Inside a toy's solar module, a panel lies over a plastic tray and is held down at its edges by a frame. Two pads between panel and tray take up the gap and stop rattling.

- Gap: 1.0 mm, between the panel's flat back and a flat seat.
- Each seat is 25.6 mm long and 8.0 mm wide. Measured across it from its inner edge, open slots run along it from 1.3 to 2.75 mm and from 4.1 to 6.85 mm.
- The panel weighs 3.2 g.
- The pad must stay in place while the panel is laid on it, without liquid glue.
- 400,000 a year, two per module.

A pad that sticks by itself and gives a little suits a gap between two rigid parts, so this is double-sided foam tape, 1.0 mm thick. Moulded ribs would have no give to take up scatter in the gap.

It is a 12 x 7.5 mm rectangle. The width is set by the slots: it spans both and reaches the lands on either side, with 0.5 mm in all to spare on the 8 mm seat. About 3.3 mm of that width rests on plastic, so some 40 mm² sticks to the tray and 90 mm² to the panel. Two pads carry 0.03 N of panel weight, so 12 mm of length is ample.

The corners have a 0.5 mm radius. The outline has no front or back and no left or right, so either pad fits either seat. A steel-rule die blanks it from the roll.

CAD program (CadQuery, mm):

```python
"""Pad."""

import cadquery as cq

PAD_L = 12.0
PAD_W = 7.5
PAD_T = 1.0

result = (
    cq.Workplane("XY")
    .box(PAD_L, PAD_W, PAD_T, centered=(True, True, False))
    .edges("|Z")
    .fillet(0.5)
)
```
